- Closes the top of an unloader valve and leads its sliding stem.
- Datum: the valve body's top face.
- Port: M20 × 1.5, threaded 10 mm deep in an 18.5 mm hole that is 12.4 mm deep, with a 24 × 1.15 mm counterbore for a 20 × 1.5 mm O-ring.
- Stem: 7.95 mm stainless, sliding 2.3 mm down. It carries its own O-ring, centred 5 mm below the face at rest.
- Piston on the stem: stops against the guide 11 mm below the face, pulled up with 283 N.
- Cross pin in the stem: 3 × 14 mm, centred 6.2 mm above the face at rest. The stem must not turn.
- Main spring: 23 mm outside, 16 mm inside, its foot 8 mm above the face; up to 365 N.
- Water below, spikes to 103 bar.
- 3,000 a year.

The stem has no other bearing, so the guide needs length and a good bore. Brass C360 runs well against stainless, and the part is turned from hexagon bar.

The 8 mm bore runs the full 19 mm, from the nose to the top. A lead-in at the nose opens to 9.2 mm and lets the stem's O-ring enter uncut. The ring stays inside the plain bore over its whole travel.

The 12 mm nose ends 11 mm down and is the piston's stop. 283 N on its end ring is 6 MPa.

The hexagon is 27 mm across and 8 mm high, and its top is the spring's seat. A slot across it, 3.2 mm wide and 6 mm deep, holds the pin against turning. The pin stays 0.3 mm below the spring at rest and 0.4 mm off the slot's floor at full travel.

At 103 bar the thread relief carries 4.1 kN at 21 MPa.

The model, in FreeCAD:

```python
"""Stem guide."""

import math

import FreeCAD as App
import Part
from FreeCAD import Vector

M20 = (20, 1.5)
LEAD, LEAD_L = 0.6, 0.6 / math.tan(math.radians(30))  # lead-in at the nose for the stem's O-ring, 30 degrees a side
BODY_TOP = 41
FITTING_HEX = 27
GUIDE_H = 8
PISTON_Z = (21, 30)
STEM_D = 8
PIN_SLOT_W = 3.2
PIN_SLOT_DEPTH = 6


def turned(profile):
    """A solid turned about Z from its (radius, z) points."""
    points = [Vector(r, 0, z) for r, z in profile]
    face = Part.Face(Part.makePolygon(points + points[:1]))
    return face.revolve(Vector(0, 0, 0), Vector(0, 0, 1), 360)


def port_thread(size):
    """The male end for a sealed port: thread and relief."""
    r = size[0] / 2
    return turned([(0, -9), (r - 1, -9), (r, -8), (r, -2.5), (r - 1.1, -2.5), (r - 1.1, 0), (0, 0)])


nose = PISTON_Z[1] - BODY_TOP

bore = turned([
    (0, nose),
    (STEM_D / 2 + LEAD, nose),
    (STEM_D / 2, nose + LEAD_L),
    (STEM_D / 2, GUIDE_H),
    (0, GUIDE_H),
])

pin_slot = Part.makeBox(
    40, PIN_SLOT_W, PIN_SLOT_DEPTH,
    Vector(-40 / 2, -PIN_SLOT_W / 2, GUIDE_H - PIN_SLOT_DEPTH),
)

hex_r = FITTING_HEX / 2 / math.cos(math.radians(30))
corners = [
    Vector(hex_r * math.cos(math.radians(a)), hex_r * math.sin(math.radians(a)), 0)
    for a in range(0, 360, 60)
]
hexagon = Part.Face(Part.makePolygon(corners + corners[:1])).extrude(Vector(0, 0, GUIDE_H))

result = (
    port_thread(M20)
    .fuse(Part.makeCylinder(12 / 2, -9 - nose, Vector(0, 0, nose)))
    .fuse(hexagon)
    .cut(bore)
    .cut(pin_slot)
    .removeSplitter()
)
Part.show(result)
```
